Four motor controllers sit side by side in the 38 mm gap between a drone's frame plates, and something must hold them and lead their heat into the lower plate, which is 2 mm aluminium. Each controller is 8 mm thick, 36 mm long and 22 mm high, has a bare heat plate on one large face, takes about 5.5 A in hover and 20 A at peak, and has wires at both ends that must stay free. Heat-conducting tape sticks each heat plate to its seat, and a cable tie that passes through the lower plate goes round all four. Two M3 × 5 screws come up through the plate on the middle line, 22 mm apart along the controllers' length; the air may be at 40 °C, and 40 racks are needed a year.

Each controller needs a metal wall against its heat face, and four faces are what a plain channel offers: the inside and outside of two legs. Stock 25 × 25 × 3 mm channel fits well. Between its legs are 19 mm, enough for two controllers and a 3 mm gap; above its back the legs stand 22 mm, the controllers' full height.

I saw it 36 mm long, as long as the controllers, so every heat plate has its whole 36 × 22 mm face on metal and the wires leave freely at the ends. The back lies flat on the frame plate and passes the heat on.

The two M3 holes are tapped right through the back. A 5 mm screw through the 2 mm plate fills the 3 mm of thread and ends flush. The 6063-T6 stays bare: it needs no more than sawing, drilling, tapping and tumbling.

CAD program (CadQuery, mm):

```python
"""Controller rack. A length of channel, back at y = 0: a controller's heat plate lies on each face of its legs, and its back passes their heat to the lower plate."""

import cadquery as cq

ESC_L = 36
RACK_SIDE, RACK_WALL, RACK_SCREW_Y = 25, 3, 11  # stock channel 25 x 25 x 3

rack = (
    cq.Workplane("XY")
    .box(RACK_SIDE, RACK_SIDE, ESC_L, centered=(True, False, True))
    .cut(
        cq.Workplane("XY", origin=(0, RACK_WALL, 0))
        .box(RACK_SIDE - 2 * RACK_WALL, RACK_SIDE, ESC_L, centered=(True, False, True))
    )
    .faces("<Y")
    .workplane(origin=(0, 0, 0))
    .pushPoints([(0, s * RACK_SCREW_Y) for s in (1, -1)])
    .hole(3)  # M3
)

result = rack
```
